A cabinet door is held open by an arm whose far end slides along a fixed rail over the doorway. Design the rail.

Measure from the hinge axis: x along the wall, y inward.

- The arm is 310 mm between centres. Its pivot on the shut leaf is at x 160, y 28.5, and swings with the leaf.
- A 9.8 mm shouldered screw at the arm's other end slides along y = 94, from x = 463 (shut) to x = 150 (open 110°).
- The screw's shoulder and spring washer accept a rail up to 5 mm thick. The arm runs below the rail.
- The rail is fixed under a steel frame member that covers y = 39 to at least 70.
- It stops the leaf at 110° and keeps wind from shutting it. The arm force is 0.7 kN either way.
- Left- and right-hand doors, outdoors, opened by hand.
- 1,050 a year.

One flat plate can be guide, end stop and latch. It is laser-cut from 4.76 mm S235, which suits the screw's 5 mm limit and welds to the frame.

The slot is 10.3 mm wide, 0.5 mm more than the screw. It runs 4 mm past the shut position, so the leaf closes on its frame and not on the rail. Its other end stops the leaf at 110°.

At that end a 9 mm notch leaves the slot at 55°, the direction of the arm when the leaf is open. Wind pushing the leaf shut drives the screw into the notch, and the leaf stops at about 103°. To close the door, the arm is drawn out by hand.

The plate is 357 x 71 mm. At least 25 mm of its width lies under the frame for welding, and 9 mm of metal remains beyond the notch. Both faces are alike, so turned over it fits the other hand.

The model, in FreeCAD:

```python
"""Stay rail. Wind on the open leaf pushes the stay's screw into the notch; the arm is drawn out of it by hand. Turned over, it serves the other leaf.

The origin is the middle of the slot, halfway through the plate: x 308.3, y 94 from the hinge axis. x runs away from the hinge and y inward.
"""

import FreeCAD as App
import Part
from FreeCAD import Vector
from math import atan2, cos, degrees, radians, sin, sqrt

FLAT_5 = 4.76
DOOR_SWING = 110
HINGE_D = 18
HINGE_OUT = HINGE_D / 2
STAY_AT = 160
STAY_IN = 19.5
STAY_L = 310
STAY_SLOT_IN = 85
STAY_RAIL_W = 71
STAY_RAIL_EDGE, STAY_RAIL_END, STAY_OVERRUN, STAY_NOTCH = 22, 20, 4, 9
PIVOT_D = 9.8
PIVOT_HOLE = 10


def turn(point, by, about=(0, 0)):
    """A point given from a centre, turned about it by degrees."""
    c, s = cos(radians(by)), sin(radians(by))
    return (about[0] + point[0] * c - point[1] * s, about[1] + point[0] * s + point[1] * c)


def bearing(a, b):
    return degrees(atan2(b[1] - a[1], b[0] - a[0]))


def stay_ends(swing):
    """The stay's pivot on the leaf and its sliding screw, from the hinge, when the leaf is open by so many degrees."""
    (along, inward), slot = turn((STAY_AT, STAY_IN + HINGE_OUT), -swing), STAY_SLOT_IN + HINGE_OUT
    return (along, inward), (along + sqrt(STAY_L**2 - (slot - inward) ** 2), slot)


STAY_SLOT = (stay_ends(DOOR_SWING)[1][0], stay_ends(0)[1][0] + STAY_OVERRUN)

travel, width, lean = STAY_SLOT[1] - STAY_SLOT[0], PIVOT_HOLE + 0.3, bearing(*stay_ends(DOOR_SWING))
length = round(travel) + 2 * STAY_RAIL_END
z = -FLAT_5 / 2

rail = Part.makeBox(length, STAY_RAIL_W, FLAT_5, Vector(-length / 2, STAY_RAIL_EDGE - STAY_RAIL_W, z))
rail = rail.makeFillet(5, [e for e in rail.Edges if e.BoundBox.ZLength > FLAT_5 / 2])

# The slot and its notch in one outline; the notch's round end runs into the slot's upper side
r = width / 2
end = (travel + PIVOT_D - width) / 2
start = (-end, 0)
notch = turn((STAY_NOTCH, 0), lean, start)

low_left, low_right = Vector(-end, -r, z), Vector(end, -r, z)
top_right = Vector(end, r, z)
meet = Vector(notch[0] + sqrt(r**2 - (notch[1] - r) ** 2), r, z)
notch_tip = Vector(*turn((STAY_NOTCH + r, 0), lean, start), z)
notch_far = Vector(*turn((STAY_NOTCH, r), lean, start), z)
notch_near = Vector(*turn((0, r), lean, start), z)

outline = Part.Wire([
    Part.LineSegment(low_left, low_right).toShape(),
    Part.Arc(low_right, Vector(end + r, 0, z), top_right).toShape(),
    Part.LineSegment(top_right, meet).toShape(),
    Part.Arc(meet, notch_tip, notch_far).toShape(),
    Part.LineSegment(notch_far, notch_near).toShape(),
    Part.Arc(notch_near, Vector(-end - r, 0, z), low_left).toShape(),
])
rail = rail.cut(Part.Face(outline).extrude(Vector(0, 0, FLAT_5)))

result = rail
Part.show(result)
```
